- The main beam of a gantry robot's bridge. A carriage runs along its front face and cables pass through its inside.
- Datum: middle of the front face; x to the right, z up.
- Supports: two feet under the beam, 250 mm wide, centred at x = ±1,330.
- Ends: each closed by a welded 6 mm plate; 2,900 mm long over both plates.
- Rails on strips at z = ±80: M6 screws every 60 mm from x = −1,100 to 1,180, reaching 7 mm past the strips.
- Rack strip: M8 row at z = 33, in three groups of six, 125 mm apart, centred at x = −720, 50 and 820. End stops: M10 at x = ±1,203, z = −5 and −49.
- Rear face: 50 mm cable openings at x = −1,410 and 1,140, z = 0; a sensor box on M5 at x = −1,362, z = ±76; two M6 earth screws near x = −1,400.
- Load: 2.5 kN anywhere along the rails, hanging 165 mm in front. The tool is 1,380 mm below the beam's middle and should move under 0.5 mm.
- 40 a year, indoors.

Twist matters as much as bending here, because the load hangs in front and the tool far below magnifies any rotation. That calls for a closed section. A standard 200 x 200 x 8 mm square tube in S235 is sawn to 2,888 mm and needs no tooling.

At mid-span it bends 2,480 x 2,660³ / (48 x 210,000 x 3.7e7) = 0.13 mm. Its twist of about 0.0001 rad moves the tool another 0.13 mm. The 200 mm face also takes both rail lines, 160 mm apart.

The 8 mm wall gives the M6 rail screws 7 mm of thread behind their strips. These threads are cut through strip and wall together after welding and stress relief, so the holes line up.

The two 50 mm cable openings are drilled before welding. They let hot air out while the ends are being closed, so the tube needs no separate vents.

The part in CadQuery (millimetres):

```python
"""Bridge tube. The origin is the brief's datum, but here x runs to the left, y down and z forward, out of the front face."""

import cadquery as cq


def grid(xs, ys):
    return [(x, y) for x in xs for y in ys]


def pair(distance, middle=0):
    return [middle - distance / 2, middle + distance / 2]


def row(length, pitch, middle=0):
    count = round(length / pitch)
    return [middle + (k - (count - 1) / 2) * pitch for k in range(count)]


TUBE, WALL, CORNER = 200, 8, 12
COLUMN_LENGTH = 1405
BASE_T = 20
CAP_T = 27
END_T = 6
CAP_Z = BASE_T + COLUMN_LENGTH
RUNWAY_Z = CAP_Z + 2 * CAP_T
RUNWAY_TOP = RUNWAY_Z + TUBE
CABLE_HOLE = 50
SIZE_30_TOTAL = 45  # profile rail 30, square block
SIZE_25_PITCH = 60  # profile rail 25, square block
GAUGE = 160
RAIL_PAD_T = 10
RACK_BACK = -42
RACK_HOLE = 9
RACK_SCREWS = 125
Y_RAIL_LENGTH, Y_RAIL_MIDDLE = 2320, -40
Y_RACK_LENGTH, Y_RACK_MIDDLE, Y_RACK_PARTS = 2310, -50, 3  # parts: the lengths that the rack is butted from
PLATE_T = 28
BRIDGE_LENGTH = 2900
SADDLE_Z = RUNWAY_TOP + RAIL_PAD_T + SIZE_30_TOTAL
FOOT_Z = SADDLE_Z + PLATE_T
BRIDGE_Z = FOOT_Z + CAP_T + TUBE / 2
Y_STOP_X = 1235
Y_STOP_Z = 1862
Y_STOP_SCREWS = grid([-32], pair(44))
BRIDGE_GROMMETS, BRIDGE_BOX_X = (-1410, 1140), -1362
BOX_SCREWS = pair(152)
BRIDGE_EARTHS = grid([-1400], (47, 70))
TOP = cq.Plane.named("XY")
UNDER = cq.Plane((0, 0, -TUBE), (-1, 0, 0), (0, 0, -1))  # the tube's underside: x runs the other way


def rack_spots(back=0):
    pitch = Y_RACK_LENGTH / Y_RACK_PARTS
    return [spot for middle in row(Y_RACK_LENGTH, pitch, Y_RACK_MIDDLE)
            for spot in grid(row(pitch, RACK_SCREWS, middle), [back + RACK_HOLE])]


# face, size, spots
BRIDGE_HOLES = [(TOP, 6, grid(row(Y_RAIL_LENGTH, SIZE_25_PITCH, Y_RAIL_MIDDLE), pair(GAUGE))),
                (TOP, 8, rack_spots(RACK_BACK)),
                (TOP, 10, [(end * (Y_STOP_X + x), BRIDGE_Z - Y_STOP_Z + y) for end in (-1, 1) for x, y in Y_STOP_SCREWS]),
                (UNDER, CABLE_HOLE, grid(BRIDGE_GROMMETS, [0])),
                (UNDER, 6, BRIDGE_EARTHS),
                (UNDER, 5, grid([BRIDGE_BOX_X], BOX_SCREWS))]


def rounded_bar(size, corner, length):
    return (cq.Workplane("YZ", origin=(-length / 2, 0, -TUBE / 2))
            .rect(size, size)
            .extrude(length)
            .edges("|X")
            .fillet(corner))


length = BRIDGE_LENGTH - 2 * END_T

result = rounded_bar(TUBE, CORNER, length).cut(rounded_bar(TUBE - 2 * WALL, CORNER - WALL, length))

for face, size, spots in BRIDGE_HOLES:
    drills = cq.Workplane(face).pushPoints(spots).circle(size / 2).extrude(-WALL)
    result = result.cut(drills)
```
